Each end of a sorting robot stands on two swivel castors. Design the bridge that holds a pair above the base plate; 3,000 a year.

Coordinates: x from the robot's centre toward that end, y from the centre line, z from the floor.
- Base plate: top at z 17, 5.5 mm holes at x 160 and 182, y ±157, and a 76 mm opening round each castor's swivel axis.
- Castors: swivel axes at x 163, y ±105, top plates at z 55, 46 mm square with 4.5 mm holes on a 35 mm square. Each wheel trails its swivel axis by 15 mm and sweeps a 36 mm radius below its plate.
- A neighbouring upright's foot lies on the base plate as far as x 146, up to z 19.
- The end plate's inner face is at x 204. In a collision it should find support at about z 50 after bending by 1 mm.

The worst load is a loaded robot set down on one corner: 240 N on one castor. The deck is dry, but floors get mopped.

Two castors at a fixed height over a flat plate call for a simple portal. I bend it from 2 mm S235 and zinc it against mop water.

The legs' inner faces are at y ±144, 3 mm outside the castors' sweep. The feet and the lower part of the legs start at x 150, clear of the upright's foot. Clinched M5 nuts in the feet and M4 nuts over the castor holes let every screw go in from below.

The top decides the strength. A wheel that trails toward the middle puts its 240 N at 40 + 15 = 55 mm from one leg. With a 290 mm span, the moment is 240 × 55 × 235/290 = 10.7 N m. A flat strip 66 × 2 mm would see 243 MPa, over the yield of 235. So the outer edge carries a lip bent down to z 43, which lowers that to about 95 MPa. The lip's face is at x 203, so it also backs the end plate after 1 mm. A window between the castors saves mass where the moment is lower.

The model, in CadQuery:

```python
"""Castor bridge."""

import cadquery as cq

SKIRT = 14
SHEET, PLATE = 2, 3  # folded sheet, and the base; the inner bend radius is one thickness
BASE_LOW = SKIRT
BASE_TOP = BASE_LOW + PLATE
CLINCH = {3: (4.2, 6.3, 1.5), 4: (5.4, 7.9, 2), 5: (6.4, 8.7, 2), 6: (8.7, 11, 4)}  # self-clinching nuts: hole, body, height
FOOT_X = 146
END_X = 206
BRIDGE_X, BRIDGE_END_X, BRIDGE_Y, BRIDGE_FEET = 130, 196, 144, ((160, 157), (182, 157))
BRIDGE_LIP_Y, BRIDGE_LIP_Z = 128, 43
CASTOR_X = 163
CASTOR_Y = 105
CASTOR_H = 55
CASTOR_HOLES = 35


def level(z):
    return cq.Workplane("XY", origin=(0, 0, z))


def sides(points):
    """The points and their mirror images in the second coordinate."""
    return [(x, s * y) for x, y in points for s in (1, -1)]


CASTOR_SCREWS = sides(
    (CASTOR_X + u * CASTOR_HOLES / 2, CASTOR_Y + v * CASTOR_HOLES / 2) for u in (1, -1) for v in (1, -1)
)


def make_castor_bridge():
    leg, foot = BRIDGE_Y + SHEET, BRIDGE_Y + SHEET / 2 + 21
    low, high = BASE_TOP + SHEET, CASTOR_H + SHEET

    def bends(*corners):
        """Picks the fold edges at these (y, z), on both legs."""
        return lambda e: (round(abs(e.Center().y)), round(e.Center().z)) in corners

    bridge = (
        cq.Workplane("YZ", origin=(BRIDGE_X, 0, 0))
        .polyline([
            (-foot, BASE_TOP), (-BRIDGE_Y, BASE_TOP), (-BRIDGE_Y, CASTOR_H),
            (BRIDGE_Y, CASTOR_H), (BRIDGE_Y, BASE_TOP), (foot, BASE_TOP),
            (foot, low), (leg, low), (leg, high),
            (-leg, high), (-leg, low), (-foot, low),
        ])
        .close()
        .extrude(BRIDGE_END_X - BRIDGE_X)
        .edges("|X").filter(bends((leg, low), (BRIDGE_Y, CASTOR_H))).fillet(SHEET)
        .edges("|X").filter(bends((BRIDGE_Y, BASE_TOP), (leg, high))).fillet(2 * SHEET)
    )

    # stiffens the bridge, and backs the end plate in a knock
    lip_in, lip_out = END_X - 2.5 * SHEET, END_X - 1.5 * SHEET
    lip = (
        cq.Workplane("XZ")
        .polyline([
            (BRIDGE_END_X - 4, CASTOR_H), (lip_in, CASTOR_H), (lip_in, BRIDGE_LIP_Z),
            (lip_out, BRIDGE_LIP_Z), (lip_out, high), (BRIDGE_END_X - 4, high),
        ])
        .close()
        .extrude(BRIDGE_LIP_Y, both=True)
        .edges(cq.selectors.NearestToPointSelector((lip_in, 0, CASTOR_H))).fillet(SHEET)
        .edges(cq.selectors.NearestToPointSelector((lip_out, 0, high))).fillet(2 * SHEET)
    )

    clearance = (
        cq.Workplane("XZ")
        .polyline([(100, 0), (FOOT_X + 4, 0), (FOOT_X + 4, 26), (BRIDGE_X, 46), (100, 46)])
        .close()
        .extrude(200, both=True)
    )
    castor_holes = level(CASTOR_H).pushPoints(CASTOR_SCREWS).circle(CLINCH[4][0] / 2).extrude(SHEET)
    foot_holes = level(BASE_TOP).pushPoints(sides(BRIDGE_FEET)).circle(CLINCH[5][0] / 2).extrude(SHEET)
    window = level(CASTOR_H).center(CASTOR_X, 0).rect(34, 124).extrude(SHEET).edges("|Z").fillet(8)

    return bridge.union(lip).cut(clearance).cut(castor_holes).cut(foot_holes).cut(window)


result = make_castor_bridge()
```
